- The turning housing of a robot arm's base joint. It encloses reducer and motor, and carries the shoulder joint on its side.
- Datum: the base joint's output face, on its upright axis.
- Reducer: fixed ring 142 mm across, top face at 54 mm, twelve M5 threads on a 132 mm circle. A bearing shield 141 mm wide is clamped above, with a 2 mm O-ring round its 110 mm pilot.
- Motor above: 118 mm across. Cables pass beside it to the shoulder.
- Bolt heads 4 mm high stand on the datum on a 156 mm circle, and are tightened from outside. A 2 mm rubber ring covers them.
- Shoulder joint: axis horizontal at 108 mm, face 124 mm out. Its rim is 172 mm across and 6 mm thick, with twelve M6 bolts on 156 mm and a 5 mm dowel. Its cables arrive through a 17 mm tube on its axis.
- A plastic cap closes the top and needs centring.
- A two-pin gauge across each joint's seam masters the joint. Its 3 mm holes in this part lie 12 mm above the datum and 10 mm behind the shoulder's face.
- Peak 430 N m from the shoulder; knocks, coolant mist. 100 a year.

Two barrels meeting at right angles, hollow throughout, suit a sand casting in A356; a die-casting tool would not pay at 100 a year. Both barrels end 176 mm across and are blended with a 15 mm radius. The 6 mm wall follows from casting: 430 N m on a plain 176/164 mm tube is only 3 MPa. It leaves 23 mm beside the motor for cables.

Machining is kept to the faces that work. A 142 mm bore centres the reducer under an 8 mm web, and one ring of M5 screws clamps shield, web and reducer. The web's 115.6 mm bore forms the O-ring groove's outer wall.

The side ends in a 26 mm floor with the shoulder's 172 mm recess, threads and dowel hole.

The barrel starts 5.5 mm above the datum, so a spanner reaches the 4 mm bolt heads. A turned-down lip above that gap holds the rubber ring flush. The slanted mouth is bored to 166 mm to centre the cap.

The part in CadQuery (millimetres):

```python
"""Base housing."""

from math import cos, radians, sin, tan
import cadquery as cq

PITCH = {5: 0.8, 6: 1.0}
CLEAR = {5: 5.5, 6: 6.6}
LEAD = 0.5  # lead-in chamfer
DOWEL_FIT = 0.02  # a dowel's hole is reamed so much under its size

# z runs from the face of the driven link toward the cap; x points along the branch.
radius = 88
wall = 6
branch_z = 108
seam = (70, 13.5)  # the cap's slanted seat: height over the branch, slope
# The inside
flange_t = 12
rim_t = 6  # the output flange's rim, which lies sunk in the driven link
bolts = (156, 12, 6, 16)  # through that rim: circle, count, thread, length
gap = 5.5  # between the link and the housing, for a spanner
floor = (26, 140)  # the link's seat: thickness, opening
output_d = 112
gear_d = 142
gear_l = 42
fixed = (132, 12, 5, 35)  # the screws into the reducer's fixed ring: circle, count, thread, length
web_t = 8

SEAT_L = 8
RING_T = 2
RING_SEAT = 2
DOWEL_ANGLE = 89
DOWEL_D = 5
DOWEL_L = 12
DOWEL_PROUD = 4
SHIELD_GLAND = (2.8, 1.55)
CAP_TONGUE = 5
MARK_D, MARK_DEPTH, MARK_Z = 3, 2.5, (12, -10)  # a two-pin gauge in the holes on both sides of a seam masters the joint
reach, branch_r, blend = 124, 88, 15
CENTRE = [(0, 0)]

gear_top = flange_t + gear_l
web_top = gear_top + web_t
bore = radius - wall
register = bore + 1  # the radius of the housing's mouth, which centres the cap
register_z = branch_z + seam[0] - round(register * tan(radians(seam[1]))) - CAP_TONGUE - 1
web_bore = (output_d - 2) / 2 + SHIELD_GLAND[0]  # the radius of the web's bore, which is the outer wall of the bearing shield's gland
land = gear_d / 2 + 0.2  # the radius to which the back of a housing's web is faced
rim_d = 2 * (radius - RING_T)


def level(z):
    return cq.Plane((0, 0, z), (1, 0, 0), (0, 0, 1))


def branch_plane(x):
    """A plane across the housing's branch; its x points to the cap."""
    return cq.Plane((x, 0, branch_z), (0, 0, 1), (1, 0, 0))


def slanted(z, slope):
    """The plane through (0, 0, z) that rises toward +x."""
    a = radians(slope)
    return cq.Plane((0, 0, z), (cos(a), 0, sin(a)), (-sin(a), 0, cos(a)))


def polar(r, angle):
    return r * cos(radians(angle)), r * sin(radians(angle))


def ring(pcd, count):
    """A bolt circle; a gap lies on the x axis."""
    return [polar(pcd / 2, 180 / count + 360 * k / count) for k in range(count)]


def bosses(plane, points, d, height):
    return cq.Workplane(plane).pushPoints(points).circle(d / 2).extrude(height)


def holes(plane, points, d, depth):
    return bosses(plane, points, d, -depth)


# Barrel and branch with their blend; the barrel runs on past both of its faces.
barrel = bosses(level(-10), CENTRE, 2 * radius, 10 + branch_z + radius + 30).rotate((0, 0, 0), (0, 0, 1), 180)
branch = cq.Solid.makeCone(
    min(branch_r - 1, radius - 2.5), branch_r, reach, cq.Vector(0, 0, branch_z), cq.Vector(1, 0, 0)
)
body = (
    barrel.union(cq.Workplane(obj=branch))
    .edges()
    .filter(lambda e: e.geomType() not in ("LINE", "CIRCLE"))
    .fillet(blend)
)
body = body.cut(cq.Workplane(level(gap)).rect(400, 400).extrude(-20))
body = body.cut(cq.Workplane(slanted(branch_z + seam[0], seam[1])).rect(400, 400).extrude(100))

# The hollow of the housing, before the web's back is faced and the mouth bored
past = 40
top = branch_z + radius + past
room_web_top = web_top + 2
branch_room = (
    bosses(branch_plane(0), CENTRE, 2 * bore - 6, reach - floor[0])
    .union(bosses(branch_plane(0), CENTRE, floor[1], reach + past))
    .cut(holes(level(room_web_top + 1), CENTRE, 2 * radius, room_web_top + 1))
)
seat_z = gear_top - SEAT_L - 2
room = (
    cq.Workplane("XZ")
    .polyline([
        (0, -past),
        (bore, -past),
        (bore, seat_z - (bore - gear_d / 2)),
        (gear_d / 2, seat_z),
        (gear_d / 2, gear_top),
        (web_bore, gear_top),
        (web_bore, room_web_top),
        (bore, room_web_top),
        (bore, top),
        (0, top),
    ])
    .close()
    .revolve(360, (0, 0), (0, 1))
    .union(branch_room)
)
body = body.cut(room)

body = body.cut(cq.Workplane(level(0)).circle(radius + 5).circle(radius - RING_T).extrude(gap + RING_SEAT))
body = body.cut(holes(level(web_top + 2), CENTRE, 2 * land, 2))
body = body.cut(holes(level(web_top), ring(*fixed[:2]), CLEAR[fixed[2]], web_t))
body = body.cut(bosses(level(register_z), CENTRE, 2 * register, 2 * radius))

# The mastering holes of the housing's own joint, and of the one on its floor.
own_mark = cq.Plane((0, -radius, MARK_Z[0]), (0, 0, 1), (0, -1, 0))
floor_mark = cq.Plane((reach + MARK_Z[1], branch_r, branch_z), (1, 0, 0), (0, 1, 0))
for plane in (own_mark, floor_mark):
    body = body.cut(holes(plane, CENTRE, MARK_D, MARK_DEPTH))

# What a joint's output flange is fixed to: the recess that centres its rim, threads and dowel hole.
body = body.cut(holes(branch_plane(reach), CENTRE, rim_d, rim_t))
lead_in = cq.Solid.makeCone(
    rim_d / 2, rim_d / 2 + LEAD, LEAD, cq.Vector(reach - LEAD, 0, branch_z), cq.Vector(1, 0, 0)
)
body = body.cut(cq.Workplane(obj=lead_in))

# Blind threads, drilled three pitches deeper.
seat = branch_plane(reach - rim_t)
m = bolts[2]
bolt_thread = bolts[3] - rim_t + 2 * PITCH[m]
body = body.cut(holes(seat, ring(*bolts[:2]), m, bolt_thread))
body = body.cut(holes(seat, ring(*bolts[:2]), round(m - PITCH[m] + 0.001, 1), bolt_thread + 3 * PITCH[m]))
body = body.cut(holes(seat, [polar(bolts[0] / 2, DOWEL_ANGLE)], DOWEL_D - DOWEL_FIT, DOWEL_L - DOWEL_PROUD))

result = body
```
